At the vacuum end of a 20 kV terminal, a live rod leaves an alumina insulator, and this part must seal the one to the other. Heights are from the insulator's flat tip face, which is 9.6 mm across. In its centre is a 3.6 mm pocket, 1.2 mm deep, and below that a 2.8 mm passage. The rod is 2.4 mm in diameter and ends at +13.5; a push-on contact needs its last 9 mm free. Fitting that contact pushes the rod toward the insulator with 20 N. Air at 1 bar stands in the passage, ultra-high vacuum outside. The joints are made near 780 °C and must stay tight from −196 to 300 °C. The yearly need is 600.

Kovar follows alumina's growth closely, and a thin disc gives way to what difference remains before it can crack the ceramic. The disc is therefore only 0.3 mm thick. At 7.8 mm across it covers a wide ring round the pocket and stays clear of the tip's edge.

A 3.5 mm pilot, 0.8 mm long, centres the part with 0.05 mm a side and stops 0.4 mm short of the pocket's floor, so the disc always lies flat on its braze.

The hub is 4.2 mm across and 3.5 mm high, which leaves 10 mm of rod free. The 2.5 mm bore runs through hub and pilot, a 4.3 mm lap that guides the rod and seals it: 20 / (π × 2.4 × 4.3) = 0.6 MPa.

It is turned and reamed from bar. The pilot and braze face are cut together, so they are square to each other.

The model, in build123d:

```python
"""Cap. Origin: the face that is brazed to the ceramic."""

from build123d import *

BRAZE_PLAY = 0.1  # on the diameter, for silver-copper filler between pieces that grow alike
PIN_D = 2.4
CAP_D = 7.8
CAP_T = 0.3
HUB_D, CAP_H = 4.2, 3.5
PILOT_D, PILOT_L = 3.5, 0.8  # centres it on the ceramic
CAP_BORE = PIN_D + BRAZE_PLAY
UP = (Align.CENTER, Align.CENTER, Align.MIN)
DOWN = (Align.CENTER, Align.CENTER, Align.MAX)

with BuildPart() as cap:
    Cylinder(CAP_D / 2, CAP_T, align=UP)
    Cylinder(HUB_D / 2, CAP_H, align=UP)
    Cylinder(PILOT_D / 2, PILOT_L, align=DOWN)
    Hole(CAP_BORE / 2)

result = cap.part
```
